We need a contact that connects two neighbouring AAA cells, plus end to minus end, in a toy's cell box. It carries up to 0.5 A, and the toy gets dropped and has its cells changed by parents.

Measure from the inside of the box's end wall and from the top of its roof. The cells' axes are 10.7 mm apart and 6.5 mm below the roof's top, and their ends stand 2.2 mm from the wall. For each cell the roof has a slot 6.4 mm wide that runs 3 mm in from the wall. A Ø1.8 stud stands on the roof 5.8 mm from the wall on each cell's line; its end gets melted over to hold the contact. Behind each cell's end a rib stands 1.45 mm out from the wall and reaches from the roof down to 0.6 mm below the cell's axis. Cells are pushed in from below. Quantity: 400,000 a year.

A contact that must spring and conduct suits phosphor bronze strip, here 0.3 mm thick and nickel plated. At 400,000 a year a progressive die punches and bends it.

One flange, 16.7 mm long, lies on the roof and joins both leaves, so the current needs no wire or weld. Two Ø1.9 holes fit over the studs.

Each leaf is 4 mm wide, to pass the 6.4 mm slot. It leans 7 degrees toward the cell, and its free contact face stands 2.9 mm from the wall, so a cell end at 2.2 mm presses it back by 0.7 mm. From there it has about 0.2 mm left before it meets the rib's lower end. At that height the leaf already turns back: its rear face stands 2.39 mm from the wall when free and 1.69 mm when pressed, against the rib's 1.45 mm, and the leaf's tilt takes a little more. Below the contact point the last 1.8 mm turns back by 30 degrees, so that a cell coming from below slides past instead of catching the edge. The bends have an inside radius of 0.9 mm, three times the thickness.

CAD program (FreeCAD, mm):

```python
"""Bridge."""

import math
import FreeCAD as App
import Part
from FreeCAD import Vector

CELL_PITCH, CELL_Y, CELL_LENGTH = 10.7, 40.5, 44.3
BAY_LENGTH = 48.7
BAY_Y = (35.6, 45.8)
BAY_WALL = 1.2
STRIP = 0.3
STRIP_BEND = 0.9
LEAF_W = 4
LEAF_LEAN = 7
LEAF_LEAD = 30
LEAF_TOE = 1.8
LEAF_PRESS = 0.7
FLANGE_W, FLANGE_LENGTH, STUD_D, STUD_BACK = 6, 8.5, 1.8, 5.8


def polar(r, degrees, about):
    return about + Vector(r * math.cos(math.radians(degrees)), 0, r * math.sin(math.radians(degrees)))


def line(a, b):
    return Part.LineSegment(a, b).toShape()


def arc(centre, r, start, size):
    return Part.Arc(*[polar(r, start + size * t, centre) for t in (0, 0.5, 1)]).toShape()


def block(x0, x1, y0, y1, z0, z1):
    return Part.makeBox(x1 - x0, y1 - y0, z1 - z0, Vector(x0, y0, z0))


BAY_TOP = BAY_Y[1] + BAY_WALL
LEAF_KINK = Vector((BAY_LENGTH - CELL_LENGTH) / 2 + LEAF_PRESS - STRIP_BEND - STRIP, 0, CELL_Y - BAY_TOP)  # the centres of the two bends
LEAF_ROOT = Vector(LEAF_KINK.x + (2 * STRIP_BEND + STRIP + (LEAF_KINK.z + STRIP_BEND) * math.sin(math.radians(LEAF_LEAN))) / math.cos(math.radians(LEAF_LEAN)), 0, -STRIP_BEND)
FLANGE_START = 3.2
cells = (-CELL_PITCH / 2, CELL_PITCH / 2)

small, large = STRIP_BEND, STRIP_BEND + STRIP
sides = []
toes = []
for root, kink in ((small, large), (large, small)):
    kink_end = polar(kink, -LEAF_LEAD, LEAF_KINK)
    toe = polar(LEAF_TOE, -90 - LEAF_LEAD, kink_end)
    sides.append([
        line(Vector(FLANGE_START, 0, root - small), polar(root, 90, LEAF_ROOT)),
        arc(LEAF_ROOT, root, 90, 90 + LEAF_LEAN),
        line(polar(root, 180 + LEAF_LEAN, LEAF_ROOT), polar(kink, LEAF_LEAN, LEAF_KINK)),
        arc(LEAF_KINK, kink, LEAF_LEAN, -LEAF_LEAN - LEAF_LEAD),
        line(kink_end, toe),
    ])
    toes.append(toe)
toe_end = line(*toes)
flange_end = line(Vector(FLANGE_START, 0, STRIP), Vector(FLANGE_START, 0, 0))
leaf = Part.Face(Part.Wire(sides[0] + [toe_end] + sides[1][::-1] + [flange_end]))

leaves = [leaf.translated(Vector(0, y - LEAF_W / 2, 0)).extrude(Vector(0, LEAF_W, 0)) for y in cells]
flange = block(FLANGE_START, FLANGE_LENGTH, cells[0] - FLANGE_W / 2, cells[-1] + FLANGE_W / 2, 0, STRIP)
strip = flange.multiFuse(leaves).removeSplitter()
for y in cells:
    strip = strip.cut(Part.makeCylinder((STUD_D + 0.1) / 2, STRIP + 2, Vector(STUD_BACK, y, -1)))

result = strip
Part.show(result)
```
